The welding torch bolts to this part, and its 40 mm hose passes through it. It turns at the end of a robot's wrist. Distances in mm run forward from the wrist centre.

- Tool: seats at 135; six M6 and one 6 mm dowel on an 82 mm circle, 56 mm spigot up to 6 long.
- Front seal 70 × 85 × 8 at 111–119; the housing ends at 120. A 4 mm zero mark on its outside, at 115, lines up with the tool's dowel when the joint is at zero, and this part's rim needs a mark to match.
- Crossed roller bearing 60 × 90 × 13 at 93–106.
- Ring nut M60 × 1, 6.5 wide, behind the bearing.
- Ring gear: bore 56, at 68–85.7, pressed on against a 0.3 mm shim, which sets its mesh and sits on a step at 86.
- Rear seal 55 × 63 × 5 at 37–42.

All but the tool go on from the rear. The tool pulls with 180 N when braked, and the drive turns with 35 N m at peak. Spatter and damp reach the front face. One per robot, 600 a year.

Parts arriving from the rear mean that diameters must fall from front to back: 70 for the seal, 60 for bearing and thread, 56 for the gear, 55 for the rear seal. The last one limits the bore. At 50 mm it leaves a 2.5 mm wall and gives the hose 5 mm all round.

Such a thin tube with a fine thread and two seal tracks wants steel. I turn it from hollow 42CrMo4 bar and grind the seats and tracks. Aluminium would wear under the lips. Nickel plating keeps rust off the tool face.

The bearing sits against the 70 mm step, where the ring nut clamps it. Small cones lead both seal lips onto their tracks.

The front plate is 98 mm across, 8 mm beyond the bolt circle, and 14 mm thick, so the M6 threads can be 9 mm deep and stay blind. Its back face clears the housing by 1 mm.

The model, in build123d:

```python
"""Tool flange."""

import math
from collections import namedtuple
from build123d import *

WRIST = 135
DRAFT = 1.5
LEAD_IN = 0.5
SYNC_MARK = 4  # a pair faces each other across every joint at its zero
PITCH = {3: 0.5, 4: 0.7, 5: 0.8, 6: 1, 8: 1.25, 10: 1.5, 12: 1.5, 16: 1.5}  # M12 and M16 fine: plugs and glands
CLEARANCE = {3: 3.4, 4: 4.5, 5: 5.5, 6: 6.6, 8: 9, 10: 11, 16: 18.5}
Ring = namedtuple("Ring", "bore outside width")
Bearing = namedtuple("Bearing", "bore outside width journal housing")  # seats k5 to m5, and M6 to N6
WRIST_BEARING = Bearing(60, 90, 13, 60.01, 89.99)  # crossed rollers
WRIST_SEAL = Ring(70, 85, 8)
HOSE_SEAL = Ring(55, 63, 5)
FLANGE_NUT = Ring(60, 72, 6.5)
THREAD_RELIEF = (1.6, 2)
TILT_BACK = 36
FLANGE_BEARING_AT = 93
RING_GEAR_SEAT = 56
RING_GEAR_AT = 86
RING_GEAR_GRIP = 0.09
FLANGE, FLANGE_THICK, FLANGE_BORE, FLANGE_RECESS, FLANGE_CIRCLE = 98, 14, 50, 56, 82
AXES = {"X": Vector(1, 0, 0), "Y": Vector(0, 1, 0), "Z": Vector(0, 0, 1)}
CUT = Mode.SUBTRACT


def point(axis, at, level):
    u, v = at
    return Vector({"X": (level, u, v), "Y": (u, level, v), "Z": (u, v, level)}[axis])


def on(axis, at, level, way=1, turn=0):
    """A place whose z runs along the axis, or against it."""
    return Plane(point(axis, at, level), point(axis, polar(1, turn), 0), AXES[axis] * way).location


def polar(radius, angle, about=(0, 0)):
    return about[0] + radius * math.cos(math.radians(angle)), about[1] + radius * math.sin(math.radians(angle))


def heading(a, b):
    return math.degrees(math.atan2(b[1] - a[1], b[0] - a[0]))


def bolt_circle(diameter, count, start=0, about=(0, 0)):
    return [polar(diameter / 2, start + 360 * k / count, about) for k in range(count)]


def face(plan):
    """The sketch inside a plan."""
    with BuildSketch() as sketch:
        if len(plan) == 1:
            with Locations(plan[0][:2]):
                Circle(plan[0][2])
        else:
            pairs = list(zip(plan, plan[1:] + plan[:1]))
            outward = [heading(a, b) - math.degrees(math.acos((a[2] - b[2]) / math.dist(a[:2], b[:2]))) for a, b in pairs]
            with BuildLine():
                for k, (a, b) in enumerate(pairs):
                    sweep = (outward[k] - outward[k - 1]) % 360 - 360 * (a[2] < 0)
                    ThreePointArc(*[polar(a[2], outward[k - 1] + sweep * part, a) for part in (0, 0.5, 1)])
                    Line(polar(a[2], outward[k], a), polar(b[2], outward[k], b))
            make_face()
    return sketch.face()


def chamfered(profile):
    points = []
    for before, here, after in zip(profile[-1:] + profile, profile, profile[1:] + profile[:1]):
        points += [polar(here[2], heading(here, to), here) for to in (before, after)] if here[2:] else [here]
    return points


def stepped(start, *steps, bore=0):
    """The profile of a shaft: each step is a diameter and where it ends. Outer corners take a lead-in."""
    sizes = [0, *(d for d, _ in steps), 0]
    profile = [(bore / 2, start, 1) if bore else (0, start)]
    for k, (d, end) in enumerate(steps):
        for z, beside in ((start, sizes[k]), (end, sizes[k + 2])):
            profile.append((d / 2, z, LEAD_IN) if d - beside > 7 * LEAD_IN else (d / 2, z))
        start = end
    return profile + [(bore / 2, start, 1) if bore else (0, start)]


def pad(axis, plan, start, end, draft=DRAFT, edge=0, mode=Mode.ADD):
    """A plan extruded from start to end, with draft, and a radius round its far edge."""
    place = on(axis, (0, 0), start, math.copysign(1, end - start))
    if Plane(place).y_dir.dot(point(axis, (0, 1), 0)) < 0:
        plan = [(u, -v, radius) for u, v, radius in reversed(plan)]
    with BuildPart() as block:
        extrude(face(plan), abs(end - start), dir=(0, 0, 1), taper=draft)
        if edge:
            fillet(block.faces().sort_by(Axis.Z)[-1].edges(), edge)
    add(place * block.part, mode=mode)


def turned(profile, place=Location(), mode=Mode.ADD):
    with BuildPart() as body:
        with BuildSketch(Plane.XZ):
            Polygon(*chamfered(profile), align=None)
        revolve(axis=Axis.Z)
    add(place * body.part, mode=mode)


Cut = namedtuple("Cut", "kind name axis places size mouth floor frame", defaults=[None])  # a slanted cut has a frame of its own


def sync_mark(axis, at, level, way=1):
    return drilled("sync mark", axis, [at], SYNC_MARK, level + way, level - 1.5 * way)


def hole(kind):
    return lambda name, axis, places, size, mouth, floor: Cut(kind, name, axis, places, size, mouth, floor)


seat, recess, drilled, tapped, reamed, countersunk = map(hole, ("seat", "recess", "drill", "tap", "ream", "sink"))
DRILL_POINT = math.tan(math.radians(20))
TAP_RUNOUT, REAM_RUNOUT, REAM_STOCK, SUNK_HEAD = 2, 1, (0.2, 0.5), 2.24


def core_size(cut):
    """The drill that goes before a tap or a reamer."""
    return round(cut.size - (PITCH[cut.size] if cut.kind == "tap" else REAM_STOCK[cut.size > 13]), 1)


def hole_profile(cut):
    r, depth = cut.size / 2, abs(cut.mouth - cut.floor)
    if cut.kind == "seat":
        return [(0, 0), (r + LEAD_IN, 0), (r, -LEAD_IN), (r, -depth), (0, -depth)]
    if cut.kind == "recess":
        return [(0, 0), (r, 0), (r, -depth), (0, -depth)]
    if cut.kind == "sink":
        head, r = SUNK_HEAD * r, CLEARANCE[cut.size] / 2
        return [(0, 0), (head, 0), (r, r - head), (r, -depth), (0, -depth)]
    if cut.kind == "drill":
        return [(0, 0), (r, 0), (r, -depth), (0, -depth - r * DRILL_POINT)]
    core, end = core_size(cut) / 2, depth + (TAP_RUNOUT * PITCH[cut.size] if cut.kind == "tap" else REAM_RUNOUT)
    return [(0, 0), (r, 0), (r, -depth), (core, -depth), (core, -end), (0, -end - core * DRILL_POINT)]


def machine(cuts):
    tools = []
    for cut in cuts:
        with BuildPart() as tool:
            if cut.kind in ("mill", "undercut"):
                pad(cut.axis, cut.places, cut.mouth, cut.floor, draft=0)
                places = [Location()]
            elif cut.kind == "rim":
                pad(cut.axis, cut.places, cut.mouth, cut.floor, draft=0)
                pad(cut.axis, [cut.size], cut.mouth, cut.floor, draft=0, mode=CUT)
                places = [Location()]
            else:
                turned(hole_profile(cut))
                places = [on(cut.axis, at, cut.mouth, math.copysign(1, cut.mouth - cut.floor)) for at in cut.places]
        tools += [(cut.frame or Location()) * place * tool.part for place in places]
    if tools:
        add(tools, mode=CUT)


def coned(profile, seal, end):
    """A profile whose seal track has a short cone at one end, which begins under the free lip."""
    k = next(k for k, corner in enumerate(profile) if corner[:2] == (seal.bore / 2, end))
    way = 1 if profile[k + 1][0] == seal.bore / 2 else -1
    return profile[:k] + [(seal.bore / 2 - 1, end), (seal.bore / 2, end + 2 * way)][::way] + profile[k + 1:]


FLANGE_SHOULDER = FLANGE_BEARING_AT + WRIST_BEARING.width
FLANGE_THREAD = (RING_GEAR_AT, FLANGE_BEARING_AT - 1)
TOOL_FLANGE_STEPS = stepped(TILT_BACK, (HOSE_SEAL.bore, 62), (RING_GEAR_SEAT + RING_GEAR_GRIP, RING_GEAR_AT), (FLANGE_NUT.bore, FLANGE_THREAD[1]), (FLANGE_NUT.bore - THREAD_RELIEF[0], FLANGE_THREAD[1] + THREAD_RELIEF[1]),
                            (WRIST_BEARING.journal, FLANGE_SHOULDER), (WRIST_SEAL.bore, WRIST - FLANGE_THICK), (FLANGE, WRIST), bore=FLANGE_BORE)
TOOL_FLANGE_PROFILE = [*coned(coned(TOOL_FLANGE_STEPS, HOSE_SEAL, TILT_BACK), WRIST_SEAL, FLANGE_SHOULDER)[:-1],
                       (FLANGE_RECESS / 2, WRIST, LEAD_IN), (FLANGE_RECESS / 2, WRIST - 6), (FLANGE_BORE / 2, WRIST - 6, LEAD_IN)]
TOOL_FLANGE_CUTS = [tapped("tool screws", "Z", bolt_circle(FLANGE_CIRCLE, 6), 6, WRIST, WRIST - 9), reamed("tool dowel", "Z", [polar(FLANGE_CIRCLE / 2, 90)], 6, WRIST, WRIST - 8),
                    sync_mark("Y", (0, WRIST - FLANGE_THICK + 4), FLANGE / 2)]
profile = TOOL_FLANGE_PROFILE
cuts = TOOL_FLANGE_CUTS

with BuildPart() as piece:
    turned(profile)
    machine(cuts)

result = piece.part
```
